Children must not reach the button cell in this small toy, while a parent with a screwdriver must. The part wanted is the cover under its belly. Datum in mm: table z = 0, x toward the tail, y = 0 at the centre.

- Opening: from x −1.9 to the tail at x 16.5, through the full width, 11.0 at its top. The body's underside there is at z 6.9. A 1.2 mm bevel at 45° runs round the belly, and from x 14.3 the sides run to a point at the tail.
- Ahead of it the belly's floor runs from z 4.9 to 6.0. Above that floor, two pockets at y ±2.75 to ±4.35 are free from x −3.5 to 0.55.
- Cell: Ø11.6 × 5.4, axis along y at x 4.4, z 9.6.
- Screw: M1.6 at x 13, head under the cover at z 4.9, a Ø1.15 neck 3.6 long, then 2.4 of thread. It must stay with the cover when undone.
- Pull: 67 N straight down, under the cell.
- Stay above z 2.
- Quantity: 300,000 a year.

With one screw at the tail, the front has to hold itself. Two toes reach 1.4 mm ahead of the opening's edge and hook over the floor with 0.05 mm of play. Their rounded backs let the door swing in and out. Of the 67 N they take 37 N and the screw 30 N, since they are 6.9 mm from the cell's centre and the screw 8.6 mm.

The door is 2 mm thick and flush with belly and sides. The cell reaches down to z 3.8, so the door bulges round it to z 2.6, with 0.1 mm of clearance and a 1.1 mm wall. Above z 6.2 its front is cut open, so that it can swing past the cell.

It is injection moulded in ABS. The screw's hole is tapped M1.6 for 1.1 mm, with a 2 mm counterbore above. The thread is driven through once. After that the neck runs in the tapped part and the thread can't drop out.

CAD program (build123d, mm):

```python
"""Cell door."""

import functools
import math
from build123d import *

WALL, DRAFT = 1.1, 1
BELLY = 4.9
SEAM = 12.5
BILGE = 1.2
CORE_PLAN = [(-26.1, 0), (-25.1, 3.9), (-23, 5.2), (-18, 5.6), (14.3, 5.6), (16.5, 0)]  # at the seam
WELD_SINK = 0.3
BAND_PLAN = [(-27.1, 0), (-25.8, 4.5), (-23, 6.6), (-20.4, 7.4), (15.2, 7.4), (17.4, 1)]  # the rubber band that carries the legs
SEAT_PLAY = 0.1
CELL_D = 11.6
CELL_X, CELL_Z = 4.4, 9.6
WELL_FRONT = CELL_X - 6.3
WELL_REAR = CELL_X + 6
WELL_HALF = 2.85
SEAT = 6.9  # behind WELL_FRONT the tub ends at this height and the door is its belly: with the door off, finger and thumb take 3 mm of the cell's faces
DOOR_PLAY, DOOR_RELIEF = 0.15, 6.2  # above this height its front is open, to swing past the cell
SHUT_OFF = 3  # draft of the tub's edge ahead of the door, where the mould's halves meet in the toes' windows
DOOR_BULGE = [(6, 4.2, BELLY), (2.7, 3.85, 3), (2.2, 3.2, 2.6)]  # either side of the cell's axis, y, z
TOE_Y = 4.25
TOE_LIFT = 0.05
TOE = [(-1.2, WALL + TOE_LIFT), (-1.4, 1.35), (-1.4, 2), (-0.9, 2.75), (0, 3), (0.9, 2.9), (1.7, 2.5), (2.3, 2), (2.3, WALL + TOE_LIFT)]  # x and z from the lower front edge of the opening, about which the door swings
SCREW_X = 13
SCREW_D = 1.6
SCREW_HOLE = 2
BAND_Y = max(y for x, y in BAND_PLAN)
FLOOR, RIM = BELLY + WALL, SEAM - WELD_SINK


def both(half):
    """A whole outline from its +y half."""
    return [*half, *((x, -y) for x, y in reversed(half) if y)]


def inset(points, by):
    """The polygon with all its sides moved inward."""
    turn = math.copysign(1, sum(a[0] * b[1] - a[1] * b[0] for a, b in zip(points, [*points[1:], points[0]])))
    moved = []
    for k, corner in enumerate(points):
        a, b, c = Vector(points[k - 1]), Vector(corner), Vector(points[(k + 1) % len(points)])
        n, m = (Vector(-side.Y, side.X).normalized() * turn for side in (b - a, c - b))
        moved.append(tuple(b + (n + m) * (by / max(1 + n.dot(m), 0.6)))[:2])
    return moved


def lean(high, draft):
    return high * math.tan(math.radians(draft))


def across(profile, y0, y1):
    """A side profile of (x, z), drawn from y0 to y1."""
    return Solid.extrude(Face(Wire.make_polygon([(x, y0, z) for x, z in profile])), (0, y1 - y0, 0))


def pair(*shapes):
    """The shapes and their mirror images."""
    return [*shapes, *(s.mirror(Plane.XZ) for s in shapes)]


def solid_of(points):
    """A faceted body, symmetric about the centre plane, from its +y corners."""
    with BuildPart() as hull:
        ConvexPolyhedron([*points, *((x, -y, z) for x, y, z in points if abs(y) > 1e-6)])
    return hull.part.solid()


def facets(plan, levels):
    """A body with flat sides through a plan, drawn in at each (height, inset)."""
    return Solid.make_loft([Wire.make_polygon([(x, y, z) for x, y in inset(both(plan), by)]) for z, by in levels], ruled=True)


def block(x0, x1, y0, y1, z0, z1, draft=0.5):
    """A rib, boss or pocket that has its size at z0 and narrows toward z1."""
    by = lean(abs(z1 - z0), draft)
    return Solid.make_loft([Wire.make_polygon([(x0 + k, y0 + k, z), (x1 - k, y0 + k, z), (x1 - k, y1 - k, z), (x0 + k, y1 - k, z)]) for z, k in ((z0, 0), (z1, by))], ruled=True)


def drum(r, half):
    """A round seat on the cell's axis."""
    return Solid.make_cylinder(r, 2 * half, Plane((CELL_X, -half, CELL_Z), x_dir=(0, 0, -1), z_dir=(0, 1, 0)))


def tub(wall=0, top=RIM):
    """The lower housing's outer body, or the room in it."""
    mitre, corner = wall * math.tan(math.radians(22.5)), lean(SEAM - BELLY - BILGE, DRAFT)
    return facets(CORE_PLAN, [(BELLY + wall, corner + BILGE + mitre), (BELLY + BILGE + mitre, corner + wall), (top, wall + lean(SEAM - top, DRAFT))])


def door_room(play=0, draft=SHUT_OFF):
    """The part of the belly that the door takes."""
    return block(WELL_FRONT + play, CORE_PLAN[-1][0] + 2, -BAND_Y, BAND_Y, SEAT, BELLY - 0.1, -draft)


@functools.cache
def make_cell_door():
    well = block(WELL_FRONT - 2, WELL_REAR + 1, -WELL_HALF, WELL_HALF, CELL_Z - CELL_D / 2 - 0.2, CELL_Z, -0.5)
    with BuildPart() as door:
        add(tub() & door_room(DOOR_PLAY, 0))
        add(solid_of([(CELL_X + way * x, y, z) for x, y, z in DOOR_BULGE for way in (1, -1)]))
        add(well & (drum(CELL_D / 2 + SEAT_PLAY, WELL_HALF + 1) + block(WELL_FRONT - 1, CELL_X, -TOE_Y, TOE_Y, DOOR_RELIEF, SEAT + 1)), mode=Mode.SUBTRACT)
        add(pair(across([(WELL_FRONT + x, BELLY + z) for x, z in TOE], WELL_HALF, TOE_Y) - well))
        with Locations((SCREW_X, 0, SEAT)):
            CounterBoreHole(SCREW_D / 2, SCREW_HOLE / 2, SEAT - FLOOR)  # tapped M1.6: the screw's thread passes it and then stands in the counterbore, and its neck stays in it
    return door.part


result = make_cell_door()
```
